A motor unit stands on a horizontal bar by this stud. The bar, 14.9 × 15.9 mm, has a pocket 11 mm square with 1.5 mm corners, 13 mm deep and chamfered 0.5 mm at its mouth, with an M6 screw coming up through its floor and reaching 13 mm above it. The bar slides through a sleeve that stands 2 mm above it, so one stud must come off to thread it in; the studs also stop the slide at both ends.

The unit's hollow shaft has, from its end inward, a 15 mm round seat 11.5 mm deep, a 45 degree cone, a 13.2 mm neck, and from 13.5 mm a square of 10.06 mm, 12 mm long. A knob with an M5 screw pulls from the far end, 39 mm away. It bears on a 10 mm sleeve, which has a room 14 mm wide and 7.5 mm deep for the stud's end, and its screw reaches 6 mm into the shaft. Keep at least 5 mm between bar and shaft. The stud takes 40 N m of torque with 48 N m of bending. We fit two per chair, 600 a year.

Both ends must carry torque and come apart again, so the stud has a square at each and a thread in each. It is 42CrMo4, turned from round bar and milled.

The foot is 10.96 mm square and 12.5 mm long, half a millimetre short of the pocket, so the M6 screw pulls the shoulder down on the bar. Here, around the M6 hole, 48 N m of bending give 242 MPa and the torque 156 MPa of shear, about 360 MPa together, which this steel bears. A 0.5 mm root radius eases the corner.

A 14.94 mm round body, 19 mm long, fills the shaft's seat and leaves 7.5 mm between shaft and bar. It also meets the sleeve's end as the stop.

Above a 45 degree cone that centres the stud, the tongue is turned to 13 mm and milled to 10 mm square. There the torque makes 192 MPa of shear. The tongue is 30 mm long with a tapered tip, which leads it into the square; the unit is turned by hand until the flats meet. They meet at every quarter turn, but only one matches the angle at which the shaft stands in the unit. The unit swings through 130 degrees, so a wrong one can look right: whoever fits it must first run it from end to end with the chair empty, and see that it swings where it should.

CAD program (build123d, mm):

```python
"""Bar stud."""

from typing import NamedTuple
from build123d import *

PZ = (0, 0, 1)
NZ = (0, 0, -1)
PITCH = {3: 0.5, 4: 0.7, 5: 0.8, 6: 1}  # ISO metric coarse threads


class Hole(NamedTuple):
    at: tuple
    along: tuple
    d: float
    depth: float
    thread: float = 0  # tapped depth
    sink: float = 0  # countersink diameter
    ream: bool = False


def facing(at, way, x=None):
    """The place of a copy whose z axis points along way."""
    return Plane(origin=at, z_dir=way, x_dir=x).location


STUD_D = (16, 15)
TONGUE_D = (15, 13)
STUD_SQUARE = (12, 10)
TONGUE_L = 30
STUD_ROOT = 1
STUD_BODY = 19
STUD_FOOT = 11
STUD_FOOT_L = 12.5
FOOT_FIT, FOOT_ROOT, POCKET_CORNER = STUD_FOOT - 0.04, 0.5, 1.5
STUD_R = [d / 2 - 0.03 for d in STUD_D]
STUD_CONE = [(d - tongue) / 2 for d, tongue in zip(STUD_D, TONGUE_D)]


def stud_profile(k, tail):
    """A stud's cone starts on z = 0 and its tongue points up; the flats are milled."""
    return tail + [(STUD_R[k], STUD_D[k] / 2 - STUD_R[k]), (TONGUE_D[k] / 2, STUD_CONE[k]), (TONGUE_D[k] / 2, TONGUE_L - 8), (STUD_SQUARE[k] / 2 - 1, TONGUE_L), (0, TONGUE_L)]


BAR_STUD_PROFILE = stud_profile(1, [(0, -STUD_BODY - STUD_FOOT_L), (5, -STUD_BODY - STUD_FOOT_L), (STUD_R[1], 0.8 - STUD_BODY - STUD_FOOT_L)])
STUD_HOLES = [Hole((0, 0, TONGUE_L), NZ, 5, 14, 11)]
BAR_STUD_HOLES = [Hole((0, 0, -STUD_BODY - STUD_FOOT_L), PZ, 6, 18, 15)]


def section(points):
    """Half the section of a round piece: (radius, z)."""
    with BuildSketch(Plane.XZ, mode=Mode.PRIVATE) as half:
        Polygon(*points, align=None)
    return half.sketch


def drill(holes):
    """Cuts drilled, tapped and countersunk holes in the piece that is being built."""
    for h in holes:
        r, core = h.d / 2, (h.d - PITCH[h.d] * (0 < h.thread < h.depth) if h.thread else h.d) / 2
        mouth = [(h.sink / 2, 0), (r, h.sink / 2 - r)] if h.sink else [(r, 0)]
        step = [(r, h.thread), (core, h.thread)] if core < r else []
        tool = Solid.revolve(Face(Wire.make_polygon([(x, 0, z) for x, z in [(0, 0), *mouth, *step, (core, h.depth), (0, h.depth + 0.6 * core)]])), 360, Axis.Z)
        add(facing(h.at, h.along) * tool, mode=Mode.SUBTRACT)


def flats(w, h, start, length, r=0, root=0):
    """Mills the round piece that is being built down to a rectangle with corners r, from a shoulder at z = start with the radius root."""
    with BuildPart(mode=Mode.PRIVATE) as waste:
        with BuildSketch(Plane.XY.offset(start)):
            Circle(w + h)
            RectangleRounded(w, h, r, mode=Mode.SUBTRACT) if r else Rectangle(w, h, mode=Mode.SUBTRACT)
        extrude(amount=length)
        if root:
            fillet(waste.faces().sort_by(Axis.Z)[0 if length > 0 else -1].inner_wires()[0].edges(), root)
    add(waste.part, mode=Mode.SUBTRACT)


k = 1
profile = BAR_STUD_PROFILE
holes = STUD_HOLES + BAR_STUD_HOLES
foot = FOOT_FIT

with BuildPart() as pin:
    revolve(section(profile), Axis.Z)
    flats(STUD_SQUARE[k], STUD_SQUARE[k], STUD_CONE[k], TONGUE_L, root=STUD_ROOT)
    if foot:
        flats(foot, foot, -STUD_BODY, -STUD_FOOT_L, POCKET_CORNER, FOOT_ROOT)
    drill(holes)

result = pin.part
```
